This pin holds the upper end of a suspension strut and lets it rock a few degrees as the wheel moves. There are eight in each tracked robot, so 960 a year.

It hangs between two 6 mm steel plates, 44 apart, in plain 12 mm holes on one axis. The strut's 12 mm rod slides across that axis through a bronze guide. The guide is a tube, 18.04 outside and 26 long, standing on a flange 40 across. The tube is pressed into your part until the flange seats against it, 10 from the rocking axis on the wheel's side. The tube's far end must stand proud, since a nut on the rod stops against it.

Spring and bump buffer together push on the flange with up to 3.8 kN. No grease is supplied, and water and mud reach the joint.

Wet, ungreased rocking joints rust, so the pin is stainless 304. It is turned, then milled for the flat and the cross hole.

The body is 28 mm across and 43.6 mm long, which leaves 0.2 mm to each plate. Its journals are 11.9 mm, loose enough to rock in 12 mm holes, and end flush with the plates' outer faces.

A flat 10 mm from the axis seats the guide's flange, so the load goes into the body and not through the press fit. The body is 24 mm deep from the flat, and the 26 mm guide stands 2 mm proud for the nut.

The weakest section is at the 18 mm cross hole. With the flange spreading 3.8 kN over 40 mm, the bending there is about 28 N m on 325 mm³, or 90 MPa. That is under half of the material's yield.

The model, in FreeCAD:

```python
"""Trunnion."""

import math

import FreeCAD as App
import Part
from FreeCAD import Vector

PLATE_GAP = 44
PLATE_T = 6
TRUNNION_D = 28
TRUNNION_FLAT = 10
JOURNAL_D = 12


def polar(origin, length, angle):
    return origin[0] + length * math.cos(math.radians(angle)), origin[1] + length * math.sin(math.radians(angle))


def bearing_to(a, b):
    return math.degrees(math.atan2(b[1] - a[1], b[0] - a[0]))


def chamfered(profile):
    """A turned profile of (diameter, z) or (diameter, z, chamfer) as plain (radius, z) points."""
    points, out = [(p[0] / 2, p[1]) for p in profile], []
    for k, point in enumerate(points):
        ends = (points[k - 1], points[(k + 1) % len(points)])
        out += [polar(point, profile[k][2], bearing_to(point, end)) for end in ends] if len(profile[k]) > 2 else [point]
    return out


def half_section(profile):
    points = [Vector(r, 0, z) for r, z in chamfered(profile)]
    return Part.Face(Part.makePolygon(points + points[:1]))


TRUNNION_END, TRUNNION_SHOULDER = PLATE_GAP / 2 + PLATE_T, PLATE_GAP / 2 - 0.2
TRUNNION = [(0, -TRUNNION_END), (JOURNAL_D - 0.1, -TRUNNION_END, 0.5), (JOURNAL_D - 0.1, -TRUNNION_SHOULDER), (TRUNNION_D, -TRUNNION_SHOULDER, 0.5),
            (TRUNNION_D, TRUNNION_SHOULDER, 0.5), (JOURNAL_D - 0.1, TRUNNION_SHOULDER), (JOURNAL_D - 0.1, TRUNNION_END, 0.5), (0, TRUNNION_END)]
hole = 18

piece = half_section(TRUNNION).revolve(Vector(0, 0, 0), Vector(0, 0, 1), 360)
piece = piece.cut(Part.makeBox(10, TRUNNION_D, PLATE_GAP, Vector(-TRUNNION_FLAT - 10, -TRUNNION_D / 2, -PLATE_GAP / 2)))
piece = piece.cut(Part.makeCylinder(hole / 2, 2 * TRUNNION_D, Vector(-TRUNNION_D, 0, 0), Vector(1, 0, 0)))

result = piece
Part.show(result)
```
